A hard saddle is tied down on a quadcopter's inflated cloth arm, and this lining goes between the two, to stop slipping and to protect the cloth. From the arm's axis, the saddle has a radius of 15 mm, is 20 mm long and ends on both sides 5.2 mm above the axis, where its feet must stay free to rest on the arm's seam; the arm has a radius of 14 mm. Four 6.4 mm pockets with screw heads open into the saddle's crown, a motor on top pulls up with 10 N and twists with 0.15 N m, and the workshop fits forty linings a year.

The gap between saddle and arm is 1 mm, so the lining is cut from 1 mm non-slip rubber sheet. A flat strip bends easily to a 14 mm radius and is glued in, so forty a year need only a knife.

It is 20 mm long, like the saddle, and has no holes. The unbroken sheet covers the four screw pockets, and keeps the heads and the pockets' edges off the cloth.

The width decides how far it reaches down. At 34.5 mm, measured round the curve, it spans 136°, and the middle of its edges lies 5.4 mm above the axis, just inside the saddle's feet. A 36 mm strip would end at 4.7 mm and hang out below the feet, beside the seam.

The part in build123d (millimetres):

```python
"""Mount lining. Non-slip rubber, stuck into the saddle over the motor screws.
Drawn upside down: its crown lies on z = 0, and the arm's axis runs along x at z = 15."""

import math
from build123d import *

TUBE_R = 14
LINING_T = 1
LINING_W = 34.5
SADDLE_L = 20
length = SADDLE_L
width = LINING_W
thickness = LINING_T
radius = TUBE_R
round_ends = False

half = width / 2 / (radius + thickness / 2)
with BuildPart() as strip:
    with BuildSketch(Plane.YZ):
        with Locations((0, radius + thickness)):
            Circle(radius + thickness)
            Circle(radius, mode=Mode.SUBTRACT)
            Polygon((0, 0), (-2 * radius * math.tan(half), -2 * radius), (2 * radius * math.tan(half), -2 * radius), align=None, mode=Mode.INTERSECT)
    extrude(amount=length / 2, both=True)
    if round_ends:
        with BuildSketch():
            SlotOverall(length, 2 * (radius + thickness / 2) * math.sin(half) + 0.1)
        extrude(amount=radius, mode=Mode.INTERSECT)

result = strip.part
```
